In a three-axis camera gimbal, this link joins the pan motor to the roll motor. The origin is the centre of the pan motor's output face, which looks down; x points aft.

- Roll motor: its base seats on a plane at x = 31 mm, with its axis 53 mm below the origin. The motor lies between that plane and the pan axis.
- Both motors are 25 mm across and have a 10 × 0.8 mm pilot, four M2 threads on a 12 mm square and a 7 mm hollow shaft.
- Leads with 5 × 2.8 mm plugs come down the pan shaft and enter the roll shaft from behind. They must not chafe.
- The link carries 0.15 kg, centred about 14 mm ahead of the pan axis. A hard landing makes that 13 N.
- Stiffness matters, since flexing shows in the picture.
- 150 a year.

The two seats are square to each other, so the link is an elbow with a 25 mm disc, 4 mm thick, at each end. Each disc has a 10.1 mm pilot recess, 1 mm deep, and 2.3 mm screw holes.

The link is 17 mm wide. Its leg is 10 mm thick over most of its height, and tapers to 4 mm just above the roll motor to clear it. Landing puts 13 N × 47 mm on the thin part: about 13 MPa, so strength is no issue.

Leads cross the leg through a 7.7 mm hole, 26 mm below the pan face. The motor seats have the same bore. It takes a nylon bush with a 0.3 mm wall and still leaves 7 mm for the plugs.

Milling from 6061 keeps both seats true in one piece. A bent sheet would be cheaper, but could not give the thick leg. The outer bend has a 15 mm radius and the inner one 5 mm.

The model, in OpenSCAD:

```openscad
// Pan link.

$fn = 96;
eps = 0.01;

M2_CLEAR = 2.3;
ARM_Z = 152;
PLATE_T = 2;
PLATE_GAP = 36;
DECK_Z = ARM_Z - PLATE_GAP / 2;
BELLY_Z = DECK_Z - PLATE_T;
LINER_WALL = 0.3;
LINER_GLUE = 0.1;
ROLL_Z = 45;
GIMBAL_SPACER = 3;
DAMPER_H = 12;
HANGER_Z = BELLY_Z - GIMBAL_SPACER - PLATE_T;
CARRIER_Z = HANGER_Z - DAMPER_H - PLATE_T;
GM_D = 25;
GM_H = 15;
GM_BORE = 7;
GM_SQUARE = 12;
GM_PILOT_SEAT = [10.1, 1];
LINK_HOLE = GM_BORE + 2 * LINER_WALL + LINER_GLUE;  // a JST-SH plug, 5 x 2.8, passes shafts and bushes beside the other leads
GM_HOLES = [for (a = [-1, 1], b = [-1, 1]) [a * GM_SQUARE / 2, b * GM_SQUARE / 2]];
LINK_T = 4;
PAN_LEG_T = 10;
PAN_LINK_W = 17;
PAN_FACE = CARRIER_Z - GM_H - ROLL_Z;
ROLL_FACE = 31;
PAN_BEND = 15;
PAN_LEAD_Z = 27;

// Places its children on both motor faces, with +x towards the bend.
module on_faces(reach, drop) {
    children();
    translate([reach, 0, -drop]) rotate([0, -90, 0]) children();
}

module elbow(reach, drop, bend, leg) {
    back = reach + LINK_T;
    front = back - leg;
    swell = [[front, GM_D / 2 + 9 - drop], [reach, GM_D / 2 + 3 - drop]];
    inner = bend - leg;
    offset(r = -inner) offset(delta = inner)
        polygon(concat(
            [[0, 0], [0, -LINK_T], [front, -LINK_T]],
            swell,
            [[reach, -drop], [back, -drop]],
            [for (a = [0:3.75:90]) [back - bend + bend * cos(a), -bend + bend * sin(a)]]
        ));
}

// A round motor seat, with filleted necks where it meets the arm.
module seat(width) {
    translate([0, 0, -LINK_T])
        linear_extrude(LINK_T)
            offset(r = -3.5) offset(delta = 3.5) {
                circle(d = GM_D);
                translate([0, -width / 2]) square(width);
            }
}

module seat_holes() {
    translate([0, 0, -GM_PILOT_SEAT[1]])
        cylinder(d = GM_PILOT_SEAT[0], h = GM_PILOT_SEAT[1] + eps);
    translate([0, 0, -LINK_T - eps]) {
        cylinder(d = LINK_HOLE, h = LINK_T + 2 * eps);
        for (p = GM_HOLES)
            translate(p) cylinder(d = M2_CLEAR, h = LINK_T + 2 * eps);
    }
}

// An elbow between two motor faces. One lies on z = 0 about the z axis, and looks up;
// the other lies on x = reach, drop lower, and looks back along -x.
module link(reach, drop, bend, width, leg) {
    difference() {
        union() {
            rotate([90, 0, 0])
                linear_extrude(width, center = true)
                    elbow(reach, drop, bend, leg);
            on_faces(reach, drop) seat(width);
        }
        on_faces(reach, drop) seat_holes();
        // cable way
        translate([reach + LINK_T - leg - eps, 0, PAN_LEAD_Z - drop])
            rotate([0, 90, 0])
                cylinder(d = LINK_HOLE, h = leg + 2 * eps);
    }
}

link(ROLL_FACE, PAN_FACE, PAN_BEND, PAN_LINK_W, PAN_LEG_T);
```
